Hair is the enemy of this robot's drive wheels: it winds round the axle and works into the bearing. The hub must carry the tyre and help to keep hair out.

Positions run outward from the outer bearing's face:
- Axle: 8 mm, with a 1 mm deep flat over its full 19 mm. Its end takes an M4 screw and a 12 mm washer. The bearing's inner ring, 12.5 mm across, supports the hub at 0.
- Tyre: 120 mm outside, 7 mm thick, 26 mm wide, middle at 12 mm. It is added to the finished hub.
- Bearing housing: 28 mm across, ending at 2.5 mm, with a 16 mm opening through which the hub reaches the bearing.
- Gearbox face at -4 mm, with a boss 3 mm high, 30 mm from the axis.
- Load: 47 N, three times that in jolts. Torque 3 N m peak.
- 4,000 a year.

The hub needs stiffness at the rim and strength at the flat. PA6 with 30 % glass gives both, and moulding forms rim, web and hair guard in one piece.

A 7 mm tyre under 120 mm leaves a rim of 106 mm. It is about 3 mm thick and rises 0.3 mm toward its middle, which helps to keep the tyre from creeping sideways. The mould parts at this crown.

A 3 mm web joins rim and sleeve, with six ribs on its outer side. The inner side stays open, which leaves room in front of the gearbox's boss.

A ring round the sleeve reaches over the bearing housing by 4.5 mm, with about 1.2 mm of gap. Hair must turn back through this gap to reach the bearing.

The flatted bore uses the axle's whole 19 mm. At 3 N m the flat's edge sees about 3 × 3,000/(19 × 7) = 68 MPa, high enough to need an endurance test. The bore runs 0.5 mm past the axle, so the washer clamps the hub.

CAD program (FreeCAD, mm):

```python
"""Wheel hub. z runs outward along the axle; the outer bearing's face lies at z = 36."""

import math

import FreeCAD as App
import Part
from FreeCAD import Vector

WALL = 3  # twice the blends on the web's inner side
THIN = 2.5  # twice the blends on the web's outer side
DRAFT = 1  # degrees
BLEND = WALL / 2
THIN_BLEND = THIN / 2
WHEEL_W = 26
BEARING_608 = (8, 22, 7, 12.5)
AXLE_Z = (3, 10, 20, 29, 36, 55)  # end, collar, gear seat, journal, wheel flat, end
FLAT_DEPTH = 1
WHEEL_Z, RIM_R = 48, 53


def block(x0, x1, y0, y1, z0, z1, angle=DRAFT):
    """A rib along x, true to size at z0, its sides narrowing toward z1 by the draft angle."""
    inset = (z1 - z0) * math.tan(math.radians(angle))
    outline = Part.makePolygon([
        Vector(x0, y0, z0),
        Vector(x0, y1, z0),
        Vector(x0, y1 - inset, z1),
        Vector(x0, y0 + inset, z1),
        Vector(x0, y0, z0),
    ])
    return Part.Face(outline).extrude(Vector(x1 - x0, 0, 0))


def turned(*profile):
    """A solid of revolution about z, from (radius, z) corners."""
    points = [Vector(r, 0, z) for r, z in profile]
    face = Part.Face(Part.makePolygon(points + points[:1]))
    return face.revolve(Vector(0, 0, 0), Vector(0, 0, 1), 360)


def roots(part, z):
    """The edges in which walls and ribs meet the flat faces at z."""
    return [e for e in part.Edges
            if abs(e.CenterOfMass.z - z) < 0.01 and all(abs(v.Z - z) < 0.01 for v in e.Vertexes)]


def d_shape(d, depth, z0, z1):
    """A round hole with one flat, toward +y."""
    hole = Part.makeCylinder(d / 2, z1 - z0, Vector(0, 0, z0))
    return hole.cut(Part.makeBox(d, d, z1 - z0, Vector(-d / 2, d / 2 - depth, z0)))


z0, z1, mid, sleeve, end = WHEEL_Z - WHEEL_W / 2, WHEEL_Z + WHEEL_W / 2, WHEEL_Z, AXLE_Z[4], AXLE_Z[5] + 0.5
hub = turned((0, sleeve), (6, sleeve), (6.7, mid - 1.5), (15, mid - 1.5), (15.2, z0 - 1), (17.1, z0 - 1), (17.4, mid - 1.5),  # sleeve and labyrinth
             (RIM_R - 3.3, mid - 1.5), (RIM_R - 3, z0), (RIM_R - 0.3, z0), (RIM_R, mid), (RIM_R - 0.3, z1), (RIM_R - 3, z1), (RIM_R - 3.3, mid + 1.5),
             (7.2, mid + 1.5), (7, end), (0, end))
rib = block(5.5, RIM_R - 2, -1, 1, mid, end - 0.5)
hub = hub.multiFuse([rib.rotated(Vector(0, 0, 0), Vector(0, 0, 1), 60 * k) for k in range(6)]).removeSplitter()
hub = hub.makeFillet(BLEND, roots(hub, mid - 1.5))
hub = hub.makeFillet(THIN_BLEND, roots(hub, mid + 1.5))
hub = hub.cut(d_shape(BEARING_608[0] + 0.06, FLAT_DEPTH, sleeve, end))

result = hub
Part.show(result)
```
